- Grip surface on the first bone of a robot thumb. It must hold smooth handles, and pass the pressure on to a touch film below.
- Datum: the thumb's base pin; x to the pad side, z along the thumb, y across.
- Under it: a cast segment with flanks at y ±10.3 and, toward the pad, an open channel 15.4 mm wide between two cheeks. The cheeks' front edges lie at x 19.1 up to z 20, and at about x 17.5 from z 24 on. In the channel moves the thumb's actuator, 12 mm wide; above z 18 its front comes out as far as x 19.8. Across the cheeks' edges lies a plate of 13.9 × 16.8 mm, from z 4 to 18, its top at x 20.3, and on it a film of 11.7 × 12.2 mm, 0.3 thick.
- The segment's bare sides beside the pad are 23 mm wide.
- On the flanks the next bone begins at z 33.5, and swings. The base bracket turns round the base pin between the cheeks, within y ±7.5 and x 18; only a pin's head on it stands out to y −8.7, and passes below the cheek.
- Pressure: up to 30 N on the film's area. Greasy hands and machine oil occur.
- 1,000 a year, replaceable.

The film reads only what the rubber passes on, so the layer above it is thin: a little over 1 mm. Thicker rubber would spread a point load over several cells. NBR stands oil and grips well.

The pad wraps round the front and down both flanks, where it is 1.5 mm thick. That gives a large area for bonding, and its edges don't face the object in the grip. At 23.6 mm wide it stands 0.3 proud of the segment on each side, so rubber touches first.

A recess inside fits over the plate, and a smaller, deeper one over the film, so the pad finds its own place and doesn't press on the film's edges. Outside, 55 dots, 0.35 high, in five columns give grip on smooth handles.

Press moulding makes skin, recesses and dots in one shot. The rubber flexes off its core, so the wrapped flanks need no slides. The upper end stops over 2 mm short of the next bone, and the lower one passes outside the bracket.

From z 18 to 34 the segment doesn't back the pad's front: 1 to 1.7 mm of rubber alone, with 25 of the 55 dots, would span the open channel there, and a firm grip would press it 0.3 to 2 mm in, onto the moving actuator. So the pad lies there on a saddle of 0.5 mm stainless spring steel across the channel, from z 18.5 to 33 (to 31 on the flanks), glued to both flanks from x 12.5 forward. 30 N in its middle bend it by 0.1 mm, and the actuator passes 0.3 mm behind it.

A third recess, 0.5 mm deep, takes the saddle. It leaves at least 0.4 mm of rubber over it: at the upper end 0.6 mm in the middle, and 0.4 mm where it bends toward the flanks; on the flanks 0.9 mm. The saddle is a piece of its own, asked of the segment's designer, and is glued on before the pad. Without it the pad mustn't be fitted, for over the empty recess the rubber is thinner still.

The part in FreeCAD (millimetres):

```python
"""Thumb pad."""

import math
import FreeCAD as App
import Part
from FreeCAD import Vector

X = Vector(1, 0, 0)
FAR = 60  # reach of cutting bodies
CARRIER_T = 1.21
FILM_T = 0.3
CARRIER = ((19.1, 4), (19.1, 18.3), 8.4)  # seat from, to, half width
DOT_D, DOT_H = 1.3, 0.35
THUMB_PAD_ROWS = [(-7, -14, 21.9, 11.8, 8, 5.6, 2), (4, -14, 21.9, 11.8, 8, 5.6, 2), (16, -14, 21.8, 11.8, 8, 5.6, 2), (29, -14, 21.4, 11.8, 8, 5.6, 2), (37, -14, 21, 11.8, 8, 5.6, 2)]
THUMB_PAD_SIDE = [(4.2, -5), (9.8, 1.5, 5), (25, 2.2), (25, 34.4), (19.3, 34.2), (16.3, 31.8, 4), (8.3, 31.6, 10), (1.6, 30.9, 4), (-2.4, 27, 4), (-2, 20, 30), (-0.2, 8.4, 30)]
THUMB_UNDER_PAD = [(-20, -10.3), (13, -10.3, 10), (20.1, -8.6, 2.5), (20.1, 8.6, 2.5), (13, 10.3, 10), (-20, 10.3)]
# A saddle of 0.5 spring steel backs the pad across the open channel: its outline from the side, and its outside across z
SADDLE_SIDE = [(12.5, 18.5), (25, 18.5), (25, 33), (19.4, 33), (16.9, 31), (12.5, 31)]
SADDLE_OUTSIDE = [(0, -10.8), (13.1, -10.8, 10.5), (20.6, -9, 3), (20.6, 9, 3), (13.1, 10.8, 10.5), (0, 10.8)]


def outline(corners):
    """A face through corners (u, v), or (u, v, radius) where they are rounded."""
    points = [Vector(c[0], c[1], 0) for c in corners]
    edges, ends = [], []
    for k, corner in enumerate(corners):
        following = (k + 1) % len(points)
        p, before, after = points[k], points[k - 1], points[following]
        a, b = (before - p).normalize(), (after - p).normalize()
        half = math.acos(max(-1, min(1, a.dot(b)))) / 2
        if len(corner) < 3 or half > 1.56:
            ends.append((p, None, p))
            continue
        room = min((other - p).Length * (0.5 if len(c) > 2 else 1) for other, c in ((before, corners[k - 1]), (after, corners[following])))
        leg = min(corner[2] / math.tan(half), room)
        radius = leg * math.tan(half)
        ends.append((p + a * leg, p + (a + b).normalize() * (radius / math.sin(half) - radius), p + b * leg))
    for (start, crown, end), following in zip(ends, ends[1:] + ends[:1]):
        if crown is not None:
            edges.append(Part.Arc(start, crown, end).toShape())
        if (following[0] - end).Length > 1e-6:
            edges.append(Part.LineSegment(end, following[0]).toShape())
    return Part.Face(Part.Wire(edges))


def side(corners):
    """A body with an outline in x and z, reaching FAR to both sides."""
    body = outline(corners).translated(Vector(0, 0, -FAR)).extrude(Vector(0, 0, 2 * FAR))
    return body.rotated(Vector(0, 0, 0), X, 90)


def dots(rows, places, d=DOT_D, height=DOT_H):
    """Grip dots on the pad side of a sculpted body, at (y, z)."""
    fine, cones = even(rows, 300), []
    for y, z in places:
        _, _, face, half, _, power, mid = min(fine, key=lambda row: abs(row[0] - z))
        x = mid + (face - mid) * (1 - abs(y / half) ** power) ** (1 / power)
        cones.append(Part.makeCone(d / 2 + 0.3, d / 4, height + 0.45, Vector(x - 0.45, y, z), X))
    return cones


def grid(columns, rows, across, along, middle):
    return [((i - (columns - 1) / 2) * across, middle + (k - (rows - 1) / 2) * along) for i in range(columns) for k in range(rows)]


def spline(points, first, last):
    """A smooth cubic curve through points at even parameters, with the given end derivatives."""
    spans = len(points) - 1
    poles = [points[0], points[0] + first / 3, *points[1:-1], points[-1] - last / 3, points[-1]]
    # The inner poles settle until the curve passes through every point
    for _ in range(60):
        for k in range(1, spans):
            a = 1 / 4 if k == 1 else 1 / 6
            b = 1 / 4 if k == spans - 1 else 1 / 6
            poles[k + 1] = (points[k] - poles[k] * a - poles[k + 2] * b) / (1 - a - b)
    curve = Part.BSplineCurve()
    curve.buildFromPolesMultsKnots(poles, [4] + [1] * (spans - 1) + [4], [float(k) for k in range(spans + 1)], False, 3)
    return curve.toShape()


def section(z, back, face, half, n_back, n_face, mid):
    """A full oval across z."""
    edges, spans = [], 16
    for high, power in ((face - mid, n_face), (back - mid, n_back)):
        fine = []
        for k in range(601):
            t = k * math.pi / 600
            rise = math.sin(t) ** (2 / power) if 0 < k < 600 else 0
            y = half * math.copysign(abs(math.cos(t)) ** (2 / power), math.cos(t)) if k != 300 else 0
            fine.append(Vector(mid + high * rise, y, z))
        run = [0]
        for a, b in zip(fine, fine[1:]):
            run.append(run[-1] + math.hypot((b.x - a.x) * math.sqrt(half / abs(high)), b.y - a.y))
        points, i = [fine[0]], 0
        for k in range(1, spans):
            s = run[-1] * k / spans
            while run[i + 1] <= s:
                i += 1
            points.append(fine[i] + (fine[i + 1] - fine[i]) * ((s - run[i]) / (run[i + 1] - run[i])))
        points.append(fine[-1])
        way = Vector(math.copysign((points[1] - points[0]).Length, high), 0, 0)
        edges.append(spline(points, way, way * -1))
    return Part.Wire(edges)


def even(rows, count):
    """Rows at even steps, on curves that pass through the given ones and never overshoot them."""
    steps = [math.hypot(b[0] - a[0], max(abs(v - u) for u, v in zip(a[1:4], b[1:4]))) for a, b in zip(rows, rows[1:])]
    rates = [[(v - u) / h for u, v in zip(a, b)] for a, b, h in zip(rows, rows[1:], steps)]
    slopes = [rates[0], *([2 * p * q / (p + q) if p * q > 0 else 0 for p, q in zip(a, b)] for a, b in zip(rates, rates[1:])), rates[-1]]
    out = []
    for i in range(count):
        s, k = i * sum(steps) / (count - 1), 0
        while k < len(steps) - 1 and s > steps[k]:
            s, k = s - steps[k], k + 1
        t, h = s / steps[k], steps[k]
        out.append([(1 + 2 * t) * (1 - t) ** 2 * a + t * (1 - t) ** 2 * h * p + t * t * (3 - 2 * t) * b + t * t * (t - 1) * h * q for a, b, p, q in zip(rows[k], rows[k + 1], slopes[k], slopes[k + 1])])
    return out


def sculpted(rows, count=8):
    """A smooth solid through rows."""
    return Part.makeLoft([section(*r) for r in even(rows, count)], True, False, False, 8)


def carrier_room():
    a, b, half = CARRIER
    length, width = round(math.dist(a, b) - 0.4, 1), 2 * half
    x, middle = a[0], (a[1] + b[1]) / 2
    return [
        Part.makeBox(3 + CARRIER_T, width, length, Vector(x - 3, -width / 2, middle - length / 2)),
        Part.makeBox(CARRIER_T + FILM_T, width - 4.4, length - 2, Vector(x, 2.2 - width / 2, middle + 1 - length / 2)),
    ]


def thumb_pad_room():
    return outline(THUMB_UNDER_PAD).translated(Vector(0, 0, -20)).extrude(Vector(0, 0, 2 * FAR))


def saddle_room():
    """What the steel saddle takes from the inside of the pad."""
    return outline(SADDLE_OUTSIDE).extrude(Vector(0, 0, FAR)).common(side(SADDLE_SIDE))


def make_thumb_pad():
    pad = sculpted(THUMB_PAD_ROWS).common(side(THUMB_PAD_SIDE))
    for room in (thumb_pad_room(), *carrier_room(), saddle_room()):
        pad = pad.cut(room)
    return pad.fuse(dots(THUMB_PAD_ROWS, grid(5, 11, 2.7, 2.6, 18))).removeSplitter()


result = make_thumb_pad()
Part.show(result)
```
